A robot's battery slides into its trunk from the side. Something must keep it there, and come off without tools when the battery is changed.

- The trunk's side is a flat plate with two M4 threads, 122 mm apart, on a level line.
- Measured forward from the rear thread, the battery's end fills 39 to 117 mm. It lies 2 mm below the plate's surface.
- A 3 mm foam pad, 70 × 24 mm, will be stuck between, to take up play.
- The battery weighs 4.6 kg. Allow five times its weight outward, 226 N, for a stumble.
- The trunk ends 132 mm forward of the rear thread; nothing may stand out beyond.
- People brush past, so no sharp corners.
- 50 a year, at low cost, indoors.

A flat strip across the opening does the job, held by two bought thumb screws. It is laser-cut from 3 mm 5052 sheet with no bends, which needs no tooling at 50 a year.

Taken as one force midway between the screws, 226 N gives 226 × 122 / 4 = 6.9 N m. A section of 30 × 3 mm sees 6,900 / 45 = 153 MPa, below the sheet's yield of roughly 190 MPa. In truth the pad spreads the load and the stress is lower. At 2 mm the same sum gives 345 MPa, and the bar would stay bent.

The width of 30 mm also covers the 24 mm pad. The bar runs 8 mm past each hole, so it ends 130 mm forward of the rear thread, inside the limit. The holes are 4.5 mm, which lets the screws find their threads by hand. The corners are rounded to 6 mm, and tumbling takes off the cut edges.

CAD program (build123d, mm):

```python
"""Battery bar. The origin lies on the trunk's plate, 62 mm forward of the rear thread; x points forward and z outward."""

import math
from collections import namedtuple
from build123d import *

Metric = namedtuple("Metric", "pitch clear cap key button dome small_key")
METRIC = {2.5: Metric(0.45, 2.9, 4.5, 2, 4.7, 1.4, 1.5), 3: Metric(0.5, 3.4, 5.5, 2.5, 5.7, 1.65, 2), 4: Metric(0.7, 4.5, 7, 3, 7.6, 2.2, 2.5),
          5: Metric(0.8, 5.5, 8.5, 4, 9.5, 2.75, 3), 6: Metric(1, 6.6, 10, 5, 10.5, 3.3, 4), 8: Metric(1.25, 9, 13, 6, 14, 4.4, 5)}
SUB = Mode.SUBTRACT
X, Y, Z = Vector(1, 0, 0), Vector(0, 1, 0), Vector(0, 0, 1)
BAR_SCREWS = (-62, 60)
BAR_WIDE = 30
BAR_THICK = 3


def arcs_and_lines(corners):
    """A sketch through corners, each one point or the three points of an arc."""
    with BuildSketch(mode=Mode.PRIVATE) as sketch:
        with BuildLine():
            for here, after in zip(corners, corners[1:] + corners[:1]):
                if len(here) == 3:
                    ThreePointArc(*here)
                if (after[0] - here[-1]).length > 1e-5:
                    Line(here[-1], after[0])
        make_face()
    return sketch.sketch


def outline(*points):
    """A polygon through (x, y) or (x, y, corner radius)."""
    spots, corners = [Vector(*p[:2]) for p in points], []
    for k, point in enumerate(points):
        if len(point) == 2:
            corners.append([spots[k]])
            continue
        back, on = (spots[k - 1] - spots[k]).normalized(), (spots[(k + 1) % len(spots)] - spots[k]).normalized()
        half, radius = math.acos(back.dot(on)) / 2, point[2]
        corners.append([spots[k] + back * radius / math.tan(half), spots[k] + (back + on).normalized() * (radius / math.sin(half) - radius), spots[k] + on * radius / math.tan(half)])
    return arcs_and_lines(corners)


def disc(diameter, *centres):
    with BuildSketch(mode=Mode.PRIVATE) as sketch:
        with Locations(*(centres or [(0, 0)])):
            Circle(diameter / 2)
    return sketch.sketch


def oblong(u0, u1, v0, v1, radius=0):
    return outline(*[(u, v, radius) if radius else (u, v) for u, v in ((u0, v0), (u1, v0), (u1, v1), (u0, v1))])


def pad(sketch, axis, start, end, mode=Mode.ADD, at=Location()):
    """Extrudes a sketch along an axis. It is drawn in (y, z) for "x", (x, z) for "y" and (x, y) for "z"."""
    plane, way = {"x": (Plane.YZ, X), "y": (Plane.XZ, Y), "z": (Plane.XY, Z)}[axis]
    return extrude(at * Pos(way * start) * plane.location * sketch, amount=end - start, dir=aim(at, way), mode=mode)


def aim(frame, way):
    return (frame * Pos(way)).position - frame.position


with BuildPart() as bar:
    pad(oblong(BAR_SCREWS[0] - 8, BAR_SCREWS[1] + 8, -BAR_WIDE / 2, BAR_WIDE / 2, 6), "z", 0, BAR_THICK)
    pad(disc(METRIC[4].clear, *[(x, 0) for x in BAR_SCREWS]), "z", 0, BAR_THICK, SUB)

result = bar.part
```
